- A glass stopcock has a tapered key, pulled into its barrel by a nut and a soft O-ring. This part passes the O-ring's pull to the barrel and must keep the turning key from unwinding the nut.
- Distances run outward from the barrel's small end face. That face is glass, flat from 15 to 21 mm across.
- The key's tail passes through: 8 mm across, with two flats 7 mm apart. The flats start 3 mm inside the barrel. The tail is plain up to 3 mm outside and threaded from there to its end at 16.1 mm.
- The O-ring, 8 mm bore and 3 mm cord, presses on the outer side with about 10 N.
- Turning the key drags this part round on the glass against about 20 N mm. Tightening the nut puts up to 45 N mm on it.
- It comes off by hand for washing, and users refit it without looking.
- Dry in use, 15 to 30 °C.
- Yearly need: 2,000.

The nut stays put only if nothing under it turns against the key. So the hole has two flats, 7.1 mm apart, that fit the tail's 7 mm with 0.05 mm of play a side. The washer turns with the key and slips on the barrel instead. At 45 N mm the tail's corners, 3.9 mm apart, press with 45 / 3.9 = 12 N each.

It is injection-moulded in PP, which slides on the glass without chipping it. The plain disc with a straight hole needs no side action in the mould.

- **20 mm across:** it spans the 15 mm bore and stays on the flat part of the barrel's face.
- **3 mm thick:** it fills the plain length of tail, so its flats bear on smooth glass and not on thread. The O-ring pushes about 3.25 mm inside the supporting ring, which bends the narrowest section to 10 × 3.25 / 2π / 8.6 mm³ = 0.6 MPa.
- **Both sides alike:** it cannot go on the wrong way round.
- **Round part of the hole:** 8.5 mm, so it passes over the 8 mm thread.

The model, in CadQuery:

```python
"""Washer."""

import cadquery as cq

TAIL_D = 8
TAIL_FLAT = 3.5
WASHER_D = 20
WASHER_T = 3
WASHER_PLAY, FLAT_PLAY = 0.25, 0.05  # the flat washer goes on either way round, and turns with the key

hole = (
    cq.Workplane("XY")
    .circle(TAIL_D / 2 + WASHER_PLAY)
    .extrude(WASHER_T)
    .intersect(
        cq.Workplane("XY")
        .rect(2 * (TAIL_FLAT + FLAT_PLAY), WASHER_D)
        .extrude(WASHER_T)
    )
)

washer = cq.Workplane("XY").circle(WASHER_D / 2).extrude(WASHER_T).cut(hole)

result = washer
```
